We want a smooth cover for the outer end of a drone's front arm, to shield the open mount and tube from rain, sun and knocks. It carries no load but wind and handling. 800 a year.

Take x outward along the arm from the motor axis, y sideways, z up. The mount fills x ±38, y ±33, z ±45. Its outer end has four M4 threads, 10 mm deep, at y ±27, z ±39. Above and below it stand motor supports, 73.2 mm wide over x ±38, which reach to z ±96; the motors sit on them. A 60 mm tube runs inward. Three 7 mm leads drop from each motor at x -54, within 12 mm of the arm's centre plane. Another unit begins at x -85.4.

The cover goes on last, with motors and leads in place, and must come off again for service.

Since it goes on last, the cover has to slide in along the arm past the motor supports. Its top and bottom therefore have slots that are open at the back. Both walls end at x -30, so the leads drop behind them, between the flanks. The flanks fork round the tube, which stays bare from the mount to the next unit, as it does farther in; the cover closes its open end.

I mould it in ASA, which stands sunlight unpainted, with 2.5 mm walls that thicken to 3.5 on the slopes beside the outer end. The mould opens along the arm too. The slots widen towards the back by 3.5 degrees a side, so steel shuts against steel on a slope and no side slides are needed. At their narrow end they leave 1 mm beside each support.

The shell runs from x -84, 1.4 mm short of the next unit, to x 78, and narrows from 116 to 70 mm in width. Four bosses stand on the mount's end over its threads. The screw heads sit deep in 8.2 mm wells, so short M4 screws do and the outside stays smooth. Inside corners are rounded 1.3 mm, and the bosses' roots 0.8.

The part in FreeCAD (millimetres):

```python
"""Mount cover."""

import math
import FreeCAD as App
import Part
from FreeCAD import Vector

SHELL = 2.5
MOUNT_L = 76
MOUNT_PORT = (27, 39)
FOOT_W = 73.2
COVER_ROWS = [(-84, 58, 68, 5), (46, 56, 66.5, 5), (66, 49, 66.2, 5), (78, 35, 66, 5)]  # x, half width, half height, corner
COVER_RIB = (-37, 9, 52, 1.2)  # on the lower half of its end: z, width, length, height
MOULD_DRAFT = 1.0
SHUT_OFF = 3.5
BLEND, ROOT_BLEND = 1.3, 0.8  # inside corners of the mouldings: between walls, and at the roots of ribs and bosses
X = Vector(1, 0, 0)
SIDES = (-1, 1)


def tan(degrees):
    return math.tan(math.radians(degrees))


def outline(points):
    """A closed wire through (x, y, z) or (x, y, z, corner radius)."""
    corners = []
    for before, point, after in zip(points[-1:] + points[:-1], points, points[1:] + points[:1]):
        corner = Vector(*point[:3])
        if len(point) == 3:
            corners.append((corner,))
            continue
        radius = point[3]
        a = (Vector(*before[:3]) - corner).normalize()
        b = (Vector(*after[:3]) - corner).normalize()
        half_angle = a.getAngle(b) / 2
        setback = radius / math.tan(half_angle)
        middle = corner + (a + b).normalize() * (radius / math.sin(half_angle) - radius)
        corners.append((corner + a * setback, middle, corner + b * setback))
    edges = []
    for last, corner in zip(corners[-1:] + corners[:-1], corners):
        edges.append(Part.LineSegment(last[-1], corner[0]).toShape())
        if len(corner) == 3:
            edges.append(Part.Arc(*corner).toShape())
    return Part.Wire(edges)


def pegs(points, along, d, length, draft=MOULD_DRAFT):
    """Bosses or core pins, d across at the points, that widen on their way by the draft."""
    return [Part.makeCone(d / 2, d / 2 + length * tan(draft), length, Vector(*point), along) for point in points]


def rounded(x, width, height, radius, z=0):
    """A rounded rectangle across the x axis, width in y and height in z."""
    return outline([(x, i * width / 2, z + j * height / 2, radius) for i, j in ((1, 1), (-1, 1), (-1, -1), (1, -1))])


def pad(x, z, width, height, radius, length, draft=MOULD_DRAFT):
    """A rounded rectangle raised along x, which narrows on its way by the draft."""
    inset = length * tan(draft)
    foot = rounded(x, width, height, radius, z)
    top = rounded(x + length, width - 2 * inset, height - 2 * inset, radius - inset, z)
    return Part.makeLoft([foot, top], True, True)


def side_view(points, y):
    """A face through (x, z) or (x, z, corner radius), at that y."""
    return Part.Face(outline([(p[0], y, p[1], *p[2:]) for p in points]))


MOUNT_PORTS = [(i * MOUNT_PORT[0], j * MOUNT_PORT[1]) for i in SIDES for j in SIDES]


def port_pins(reach):
    pins = pegs([(MOUNT_L / 2 + 3, y, z) for y, z in MOUNT_PORTS], X, 8.2, reach)
    pins += pegs([(MOUNT_L / 2, y, z) for y, z in MOUNT_PORTS], X, 4.5, 3.5)
    return pins


def cover_skin(wall=0.0):
    rows = [(x - wall * share, w - wall, h - wall, r - wall) for (x, w, h, r), share in zip(COVER_ROWS, (0, 0.2, 0.6, 1))]
    return Part.makeLoft([rounded(x, 2 * w, 2 * h, r) for x, w, h, r in rows], True, True)


def cover_openings():
    """They all widen toward the cover's back, so that the mould shuts off along their edges."""
    back, front, half, far = COVER_ROWS[0][0] - 1, MOUNT_L / 2 + 1, FOOT_W / 2 + 1, 100
    mouth = half + (front - back) * tan(SHUT_OFF)
    across = Vector(0, 2 * far, 0)
    openings = []
    for z in (55, -far):  # for the motors' feet
        slot = outline([(back, -mouth, z), (front, -half, z, 2), (front, half, z, 2), (back, mouth, z)])
        openings.append(Part.Face(slot).extrude(Vector(0, 0, far - 55)))
    fork = side_view([(back, -37), (-34, -27, 24), (-34, 27, 24), (back, 37)], -far)
    openings.append(fork.extrude(across))  # the flanks fork round the tube
    for s in SIDES:  # their corners slope; the top and bottom walls end bluntly
        slope = side_view([(back, s * 46), (-48, s * 61), (-32, s * 63.5), (-12, s * far), (back, s * far)], -far)
        openings.append(slope.extrude(across))
    return openings


room = cover_skin(SHELL)
room_end = COVER_ROWS[-1][0] - SHELL
room = room.makeFillet(BLEND, [e for e in room.Edges if e.CenterOfMass.x > room_end - 0.01])
room = room.cut(pegs([(MOUNT_L / 2, y, z) for y, z in MOUNT_PORTS], X, 12, 45))
# the roots of the bosses, where they meet the end and the sloping flanks
roots = [
    e
    for e in room.Edges
    if e.CenterOfMass.x > room_end - 3
    and math.hypot(abs(e.CenterOfMass.y) - MOUNT_PORT[0], abs(e.CenterOfMass.z) - MOUNT_PORT[1]) < 7
]
room = room.makeFillet(ROOT_BLEND, roots)

cover = cover_skin().cut(room)
cover = cover.fuse(pad(COVER_ROWS[-1][0] - 0.5, *COVER_RIB[:3], 2, COVER_RIB[3] + 0.5, 20))
cover = cover.cut(port_pins(45))
cover = cover.cut(cover_openings())

result = cover
Part.show(result)
```
